To tension a toothed belt at a robot's elbow, a 60 mm square servo motor must slide 2 mm either way from its nominal place and then be clamped. With the motor axis as datum and x along the belt, the plate between them meets a flat bracket with M4 threads at x ±18.5, y ±37 around a 62 x 60 mm window, and the motor's face, which has a pilot 50 mm across and 3 high and four M4 clearance holes on a 70 circle at 45 degrees. The screws into the bracket go in from the motor's side under 9 mm washers, the belt pulls up to 81 N, the motor weighs 1.75 kg, and 300 plates are used a year.

A flat plate does the whole job, so it is laser-cut from 5 mm mild steel, tapped in a jig, tumbled and blackened.

The 50.3 mm hole takes the motor's pilot, which at 3 mm high stays inside the plate's thickness. The motor's screws come from its own side into four M4 threads, and 5 mm of steel gives them more than a full diameter of grip.

Four slots, 4.5 wide with 4 mm between their end centres, give the 2 mm of travel each way along the belt. At y ±37 their washers end 2.5 mm clear of the motor's square flange, so all four screws can be reached with the motor in place.

The outline is 70 x 85 with 12 mm corners. It leaves just over 3 mm of metal outside the slots.

The model, in FreeCAD:

```python
"""J4 motor plate."""

import math
import FreeCAD as App
import Part
from FreeCAD import Vector

CLEAR = {3: 3.4, 4: 4.5, 5: 5.5, 6: 6.6, 8: 9, 10: 11}


def polar(radius, angle):
    return radius * math.cos(math.radians(angle)), radius * math.sin(math.radians(angle))


def circle_of(pcd, count, start=0):
    return [polar(pcd / 2, start + k * 360 / count) for k in range(count)]


def corners(width, height):
    return [(i * width / 2, j * height / 2) for i, j in ((1, 1), (-1, 1), (-1, -1), (1, -1))]


def motor_spots(motor):
    return circle_of(motor["pcd"], 4, 45)


M4 = {"name": "AC servo motor 60 frame, 220 V 400 W 1.27 N m", "pilot": 50, "pcd": 70, "screw": 4}
BRACKET_TAPS = corners(37, 74)
MOTOR_PLATE_T, PLATE4_SIZE, SLOT_L = 5, (70, 85), 4
MOTOR_PLATE_TAPS = motor_spots(M4)


def slot(x, y, length, width, height):
    """A slot along X, with its length between the centres of its ends."""
    a, r = length / 2, width / 2
    edges = [
        Part.LineSegment(Vector(x - a, y - r, 0), Vector(x + a, y - r, 0)).toShape(),
        Part.Arc(Vector(x + a, y - r, 0), Vector(x + a + r, y, 0), Vector(x + a, y + r, 0)).toShape(),
        Part.LineSegment(Vector(x + a, y + r, 0), Vector(x - a, y + r, 0)).toShape(),
        Part.Arc(Vector(x - a, y + r, 0), Vector(x - a - r, y, 0), Vector(x - a, y - r, 0)).toShape(),
    ]
    return Part.Face(Part.Wire(edges)).extrude(Vector(0, 0, height))


def motor_plate(size, radius, slots):
    width, height = size
    plate = Part.makeBox(width, height, MOTOR_PLATE_T, Vector(-width / 2, -height / 2, 0))
    upright = [e for e in plate.Edges if e.BoundBox.ZLength > MOTOR_PLATE_T / 2]
    plate = plate.makeFillet(radius, upright)

    cuts = [Part.makeCylinder(M4["pilot"] / 2 + 0.15, MOTOR_PLATE_T)]
    cuts += [slot(x, y, SLOT_L, CLEAR[4], MOTOR_PLATE_T) for x, y in slots]
    cuts += [Part.makeCylinder(M4["screw"] / 2, MOTOR_PLATE_T, Vector(x, y, 0)) for x, y in MOTOR_PLATE_TAPS]
    return plate.cut(cuts)


result = motor_plate(PLATE4_SIZE, 12, BRACKET_TAPS)
Part.show(result)
```
